- Holds the sliding tube of an insertion gas flowmeter in a pipe boss. The tube's depth and aim can be reset.
- Datum: the face toward the boss; heights run away from the pipe.
- Boss: ISO 228 G1 female thread. A bonded washer seals against the datum face and needs centring.
- Tube: 19.05 mm, sliding and turning on the axis.
- PEEK ferrule round the tube: 20 mm nose at 29.7 mm height, widening at 20° a side to 24 mm.
- Nut over the ferrule: M27 x 1.5, threaded from 21.5 to 32.5 mm. Its inner step starts at 35.5 mm and moves down as it is tightened to 35 N·m.
- The probe's 22 mm tip must not escape through this part: 855 N at 30 bar proof.
- Side push on the probe's head: 100 N, up to 544 mm above the datum.
- Nitrogen, argon or dry air at 20 bar, -40 to 130 °C.
- 1,500 a year.

The part must seal to the boss, close the ferrule on the tube and stop a loose probe.

- **Making:** 316L suits the clean gas. Turning from 41 mm hexagon bar leaves the spanner flats as bought. A 36 mm bar would leave the washer a face only 1.1 mm wide.
- **Bore, 19.4 mm:** the tube slides with 0.35 mm of play, while the 22 mm tip catches by 1.3 mm a side.
- **Cone, 20° a side:** it matches the ferrule and drives it inward. Cone and bore are cut in one chucking, so that the ferrule closes evenly.
- **Top at 34 mm:** this leaves the nut 1.5 mm, one full turn, for tightening.
- **Stem, 24.6 mm:** it lies below the M27 thread's root, so the threading tool runs out freely. The side push gives 100 N x 531 mm / 896 mm³ = 59 MPa here, against a yield of about 170 MPa.
- **Stud:** a 1.5 mm plain collar centres the washer. A 29.9 mm relief separates it from 13 mm of G1 thread.

CAD program (CadQuery, mm):

```python
"""Fitting body."""

from math import cos, radians, tan
import cadquery as cq

EDGE = 0.5  # chamfer of turned edges
FITTING_AF = 41
FITTING_HEX = 13
G1_D = 33.25
G1_L = 18
G1_RELIEF_D = 29.9
G1_RELIEF = 3.5
G1_COLLAR = 1.5  # centres the bonded washer that the fitter adds
STEM_D, STEM_TOP = 24.6, 22
FITTING_TOP, FITTING_BORE, SEAT_D, SEAT_ANGLE = 34, 19.4, 23, 20
NUT_THREAD = 27


def groove(d, z, width):
    return cq.Workplane("XY", origin=(0, 0, z)).circle(d).circle(d / 2).extrude(width)


def hexagon(af, start, end):
    return cq.Workplane("XY", origin=(0, 0, start)).polygon(6, af / cos(radians(30))).extrude(end - start)


def corner_chamfer(af, z, way):
    """The shallow chamfer on a hexagon's corners, from its face at z outward."""
    reach = af * 0.1
    return [(af / 2, z), (af / 2 + reach, z + way * reach * tan(radians(30)))]


FITTING_STUD = [(G1_RELIEF_D / 2, -G1_L), (G1_D / 2, (G1_D - G1_RELIEF_D) / 2 - G1_L), (G1_D / 2, 0), *corner_chamfer(FITTING_AF - EDGE, 0, 0.3)]
FITTING_STEM = [(STEM_D / 2, FITTING_TOP), (NUT_THREAD / 2, FITTING_TOP - (NUT_THREAD - STEM_D) / 2), (NUT_THREAD / 2, FITTING_HEX),
                *corner_chamfer(FITTING_AF - EDGE, FITTING_HEX, -0.3)]

body = (
    cq.Workplane("XZ")
    .polyline([(0, -G1_L), *FITTING_STUD, *reversed(FITTING_STEM), (0, FITTING_TOP)])
    .close()
    .revolve(360, (0, 0, 0), (0, 1, 0))
    .intersect(hexagon(FITTING_AF, -G1_L, FITTING_TOP))
    .cut(groove(G1_RELIEF_D, -G1_COLLAR - G1_RELIEF, G1_RELIEF))
    .cut(groove(STEM_D, FITTING_HEX, STEM_TOP - FITTING_HEX))
    .faces(">Z")
    .workplane(origin=(0, 0, FITTING_TOP))
    .cskHole(FITTING_BORE, SEAT_D, 2 * SEAT_ANGLE)
)

result = body
```
